Between each thyristor chip and the copper track below it we need a layer that spares the silicon. The chip is 10.3 mm square and 0.4 mm thick; its whole underside is the anode and takes solder. The track is brazed to ceramic, and its nearest edge runs 4.6 mm from the chip's centre. Your part is soldered to both and must not hang over the track.

The chip passes 79 A rms and 67 W down through the part. It warms and cools several times a day for ten years, and copper grows about 17 ppm/K where silicon grows 3. You may spend 0.05 K/W on this layer. Keep its edges inside those of the chip. With two in a module, we use 200,000 a year.

Molybdenum grows about 5 ppm/K, close to silicon, and still conducts heat at roughly 138 W/mK. The copper's movement is then taken mostly by the lower joint and kept off the chip.

I make it 9 mm square. That reaches 4.5 mm from the centre, 0.1 short of the track's edge, and leaves the chip's rim overhanging by 0.65 mm all round. At 0.4 mm thick it costs 0.4 / (138 × 0.081) = 0.036 K/W. One millimetre would take 0.09 and break the allowance.

A plain flat square can be blanked from sheet, with 0.5 mm corner radii. Bare molybdenum doesn't take solder well, so the pieces are tumbled and nickel-plated.

The model, in build123d:

```python
"""Pedestal."""

from build123d import *

TRACK_R = 0.5
PEDESTAL = 9
MOLY_T = 0.4


def corners(x0, y0, x1, y1, r):
    return [(x0, y0, r), (x1, y0, r), (x1, y1, r), (x0, y1, r)]


PEDESTAL_SQUARE = corners(-PEDESTAL / 2, -PEDESTAL / 2, PEDESTAL / 2, PEDESTAL / 2, TRACK_R)
outline = PEDESTAL_SQUARE
thickness = MOLY_T

with BuildPart() as piece:
    with BuildSketch() as shape:
        Polygon(*[(x, y) for x, y, _ in outline], align=None)
        for x, y, r in outline:
            if r:
                fillet(shape.vertices().sort_by_distance((x, y, 0))[0], r)
    extrude(amount=thickness)

result = piece.part
```
